Design the beam that carries a drone's rear starboard motor. Datum: inboard end of the beam's axis; distances in mm outward along it.

- Motor: seat centre at 128, 5.6 above the axis, leaning 7° inboard; base 24.4 across. Three M2 screws on a 7.5 radius, at 0° and ±100° from outboard. Wires enter 7.4 inboard of its centre. Its shaft end and clip, 6 across, turn below the seat and reach 2.2 down.
- Hinge root: its end face crosses the axis at 15, slanted 46° in plan, further out on the aft side, and rolled 9° about the axis, which takes its lower edge further out than its upper one. A seven-sided spigot, about 10 wide and 13.5 high, reaches on to 29.
- Foot: closes the underside 10.5 below the seat, with two 1.7 mm screws 7.6 inboard of the motor's centre and 5.7 either side. Its tongue, 8.5 wide, rises in the outboard wall to 1.7 below the seat.
- Inside: three 1.4 mm and two 0.8 mm leads, and an antenna 22 x 3 x 0.6.

Thrust 6.5 N, motor torque 0.12 N·m. Outdoors; 100,000 a year.

Five leads and an antenna must go inside, so the beam is a tube. Thrust bends it most at the root: 6.5 N x 113 mm = 0.73 N·m. The section there has a modulus of about 135 mm³, so the stress is 5 to 6 MPa. Moulded PA6-GF30 carries that easily, and the motor's housing comes in the same shot.

The core draws out at the root end. The hollow therefore narrows outward, and the wall grows from 0.95 mm near the root to 1.5 mm near the motor. Outside, the beam tapers from 12 x 15.6 to about 10.4 x 13 mm.

It ends in a round pod as wide as the motor, with a 1.5 mm floor under the base. The pod is open below, so that the wires can be reached until the foot closes it. Two bosses inside take the foot's screws, and an arched notch takes its tongue.

The part in build123d (millimetres):

```python
"""Rear arm starboard."""

import math
from functools import cache
from build123d import *

DRAFT = 0.7
SEAM_GAP = 0.1
PILOT = 1.35
PILOT_DEPTH = 4.5
REAR_SEAT = (128, 5.6)
MOTOR_LEAN = 7
REAR_SECTION = ([(6, 0, 1), (5.8, 3.6), (0.5, 7.7), (-4.6, 7.4, 2), (-6, 0, 2), (-0.8, -7.9, 2), (5.5, -7.4)],
                [(5.2, 0, 1), (5, 3.2), (0.5, 6.7), (-4, 6.5, 2), (-5.2, 0, 2), (-0.8, -6.2, 2), (4.8, -5.9)])
REAR_SEAM = (15, 46, -9)
BEAM_WALL = 0.95
POD_R, POD_H, POD_FLOOR = 12.3, 10.5, 1.5
POD_SCREW = (-7.6, 5.7)
MOTOR_SCREW_R, MOTOR_SCREW_TURNS, MOTOR_WIRE_R = 7.5, (0, 100, -100), 7.4
SIDE = Plane.YZ  # sketches in y and z, extruded along x


def tan(degrees):
    return math.tan(math.radians(degrees))


def polar(r, degrees):
    return r * math.cos(math.radians(degrees)), r * math.sin(math.radians(degrees))


def outline(points, at=Plane.XY, z=0.0, soft=0.0, arcs=False):
    """A closed wire through (u, v) or (u, v, soft); each corner is eased over that length."""
    spots = [at.from_local_coords((p[0], p[1], z)) for p in points]
    bends = []
    for k, here in enumerate(spots):
        before, after = spots[k - 1] - here, spots[(k + 1) % len(spots)] - here
        ease = min(points[k][2] if len(points[k]) > 2 else soft, 0.48 * before.length, 0.48 * after.length)
        bends.append((here + before.normalized() * ease, here, here + after.normalized() * ease, ease))
    edges = []
    for (start, here, end, ease), following in zip(bends, bends[1:] + bends[:1]):
        if ease:
            edges.append(Edge.make_tangent_arc(start, here - start, end) if arcs else Edge.make_bezier(start, here, end))
        edges.append(Edge.make_line(end, following[0]))
    return Wire(edges)


def inset(points, by):
    """The polygon with every side moved inward."""
    ring = points[1:] + points[:1]
    way = math.copysign(1, sum(a[0] * b[1] - b[0] * a[1] for a, b in zip(points, ring)))
    normals = [Vector(a[1] - b[1], b[0] - a[0]).normalized() * way for a, b in zip(points, ring)]
    moves = [(normals[k - 1] + n) * (by / (1 + normals[k - 1].dot(n))) for k, n in enumerate(normals)]
    return [(p[0] + m.X, p[1] + m.Y, *(max(s - 0.7 * by, 0.3) for s in p[2:])) for p, m in zip(points, moves)]


def rect(u0, u1, v0, v1, *corner):
    return [(u0, v0, *corner), (u1, v0, *corner), (u1, v1, *corner), (u0, v1, *corner)]


def stack(levels, at=Plane.XY, soft=0.0, ruled=True):
    """A solid through polygons, each given with its height."""
    return Solid.make_loft([outline(points, at, z, soft) for z, points in levels], ruled)


def prism(points, z0, z1, draft=0.0, at=Plane.XY):
    """The polygon at z0 drawn to z1, growing smaller by the draft."""
    foot = outline(points, at, z0, arcs=True)
    if not draft:
        return Solid.extrude(Face(foot), at.z_dir * (z1 - z0))
    return Solid.make_loft([foot, outline(inset(points, abs(z1 - z0) * tan(draft)), at, z1, arcs=True)], True)


def slab(x0, x1, y0, y1, z0, z1, draft=0.0, r=0.0, at=Plane.XY):
    return prism(rect(x0, x1, y0, y1, *([r] if r else [])), z0, z1, draft, at)


def peg(u, v, d, z0, z1, draft=0.0, at=Plane.XY):
    """A round pin, boss or hole, d across at z0."""
    foot = Plane(at.from_local_coords((u, v, z0)), at.x_dir, at.z_dir * math.copysign(1, z1 - z0))
    high = abs(z1 - z0)
    return Solid.make_cone(d / 2, d / 2 - high * tan(draft), high, foot) if draft else Solid.make_cylinder(d / 2, high, foot)


def other_hand(piece):
    with BuildPart() as twin:
        add(piece)
        mirror(about=Plane.XZ, mode=Mode.REPLACE)
    return twin.part


def motor_seat(seat):
    return Pos(seat[0], 0, seat[1]) * Rot(0, -MOTOR_LEAN, 0)


def beam_section(sections, seat, x):
    t = (x - 20) / (seat[0] - 40)
    return [(a[0] + (b[0] - a[0]) * t, a[1] + (b[1] - a[1]) * t, a[2] if len(a) > 2 else 1.2) for a, b in zip(*sections)]


def beam_hollow(sections, seat, x, play=0.0):
    return inset(beam_section(sections, seat, x), BEAM_WALL + play + 0.55 * (x - 10) / (seat[0] - 30))


def seam_plane(seam):
    return Plane(Pos(seam[0], 0, 0) * Rot(seam[2], 0, -seam[1]) * SIDE.location)


def past_seam(seam, gap):
    return slab(-40, 40, -20, 20, gap, 200, at=seam_plane(seam)).fuse(slab(45, 200, -30, 30, -20, 20))


def motor_screws():
    return [polar(MOTOR_SCREW_R, turn) for turn in MOTOR_SCREW_TURNS]


def pod_screws():
    return [(POD_SCREW[0], side * POD_SCREW[1]) for side in (1, -1)]


def beam_core(sections, seat):
    length, high = seat
    return stack([(x, beam_hollow(sections, seat, x)) for x in (-6, length - 9)], SIDE).cut(slab(length - 14.2, length, -9, 9, high - 3.3, 15))


def arm_beam(sections, seat, seam):
    """A hollow beam that ends in the motor's pod."""
    length, high = seat
    motor = Plane(motor_seat(seat))
    flare = [(1.5 * y, z, s) for y, z, s in beam_section(sections, seat, length - 20)]
    beam = stack([(x, beam_section(sections, seat, x)) for x in (8, length - 17)] + [(length - 8, flare)], SIDE) & past_seam(seam, SEAM_GAP / 2)
    pod = peg(length, 0, 2 * POD_R + 0.1, high + 2, high - 14, 2)
    above_seat = peg(length, 0, 2 * POD_R + 0.7, high - 3, high + 8, -6) & slab(-20, 20, -20, 20, 0, 12, at=motor)
    room = peg(length, 0, 2 * POD_R - 3.1, high - 15, high + 2, DRAFT) & slab(-20, 20, -20, 20, -POD_FLOOR, -20, at=motor)
    bosses = [slab(length - 12, length - 4.4, y - 2.1, y + 2.1, high - 16, high + 2, -DRAFT, 1.5) for _, y in pod_screws()]
    with BuildPart() as arm:
        add([beam, pod])
        add([above_seat, slab(-14, 14, -14, 14, -POD_H, -20, at=motor), room.cut(*bosses)], mode=Mode.SUBTRACT)
        add(beam_core(sections, seat), mode=Mode.SUBTRACT)
        add([peg(x, y, 2.3, 1, -2, at=motor) for x, y in motor_screws()] + [peg(0, 0, 7, 1, -2, at=motor), peg(-MOTOR_WIRE_R, 0, 3.4, 1, -2, at=motor)], mode=Mode.SUBTRACT)
    return arm.part


def pod_pilots(seat):
    return [peg(x, y, PILOT, -POD_H - 1, -POD_H + PILOT_DEPTH, at=Plane(motor_seat(seat))) for x, y in pod_screws()]


def lamp_arch(gap):
    """The round head of the tongue that carries a rear lamp."""
    return slab(gap - 4.45, 4.45 - gap, -30, -POD_FLOOR - gap, 0, 20, r=3.6 - gap, at=SIDE)


@cache
def rear_arm_blank():
    with BuildPart() as arm:
        add(arm_beam(REAR_SECTION, REAR_SEAT, REAR_SEAM))
        notch = slab(REAR_SEAT[0] + 8, REAR_SEAT[0] + 16, -4.4, 4.4, REAR_SEAT[1], -12, -1)
        add(notch & (motor_seat(REAR_SEAT) * lamp_arch(0)), mode=Mode.SUBTRACT)  # for the foot's lamp
    return arm.part


@cache
def make_rear_arm_port():
    with BuildPart() as arm:
        add(rear_arm_blank())
        add(pod_pilots(REAR_SEAT), mode=Mode.SUBTRACT)
    return arm.part


@cache
def make_rear_arm_starboard():
    return other_hand(make_rear_arm_port())


result = make_rear_arm_starboard()
```
